Each slot of our motor's stator needs insulation between copper and earthed steel. The winding runs on 320 V and may reach 140 °C before it is switched off.

The stack is 168 mm long. Measured from the motor's axis, a slot begins at 27 mm, where it is 3.7 mm wide. It widens outward between straight walls and ends in a round bottom of 3 mm radius centred at 36 mm. A separate wedge closes the slot towards the bore, with legs that need 3 mm of lap inside your part. Coils are wound in place afterwards, and their end turns begin 4 mm beyond the stack. Resin later fills what is left. There are 24 slots a motor, so 96,000 pieces a year.

The slot keeps one section over its whole length, so the liner is a U of polyester film that comes ready creased and is only cut to length.

The film is 0.35 mm thick. That withstands 320 V and wire being drawn over it, and takes little room from the copper. Outside, the U follows the slot with 0.04 mm of play, so it slides in and the resin can bond it.

Its legs stop at 27.25 mm from the axis, just short of the slot's mouth. The wedge's legs lie inside them for 3 mm, so the only way from wire to steel there is a seam 3 mm long between two films, which the resin fills.

The length is 174 mm. The 3 mm that stand out at each end keep the wires off the stack's sharp edge where they turn, and stay 1 mm short of the end turns. Heat is the limit to watch: at 140 °C the film must be a class F grade.

The model, in OpenSCAD:

```openscad
// Slot liner. The origin is the centre of the slot's round bottom, 36 mm from the motor's axis, at one end of the liner; x points away from that axis, z along it.

$fn = 96;

SLIP = 0.04;
STACK_L = 168;
SLOTS = 24;
SLOT_AT = 36;
SLOT_R = 3;
SLOT_FROM = 27;
SLOT_TURN = 360 / SLOTS;
LINER_T = 0.35;
LINER_OVER = 3;
LINING = SLIP + LINER_T;  // from the slot's wall to the copper

function polar(radius, degrees) = radius * [cos(degrees), sin(degrees)];

// A slot along x between parallel teeth, with a round bottom.
module slot_sketch(inset, start) {
    half = SLOT_TURN / 2;
    r = SLOT_R - inset;
    end = polar(r, 90 + half);
    neck = end.y - (SLOT_AT + end.x - start) * tan(half);
    steps = 2 * ceil($fn * (90 + half) / 360);
    polygon(concat(
        [[start, neck], [start, -neck]],
        [for (i = [0:steps]) [SLOT_AT, 0] + polar(r, (90 + half) * (2 * i / steps - 1))]
    ));
}

LINER_FROM = SLOT_FROM + 0.25;
LINER_L = STACK_L + 2 * LINER_OVER;

module slot_liner_sketch() {
    translate([-SLOT_AT, 0])
        difference() {
            slot_sketch(SLIP, LINER_FROM);
            slot_sketch(LINING, LINER_FROM - 1);
        }
}

linear_extrude(LINER_L)
    slot_liner_sketch();
```
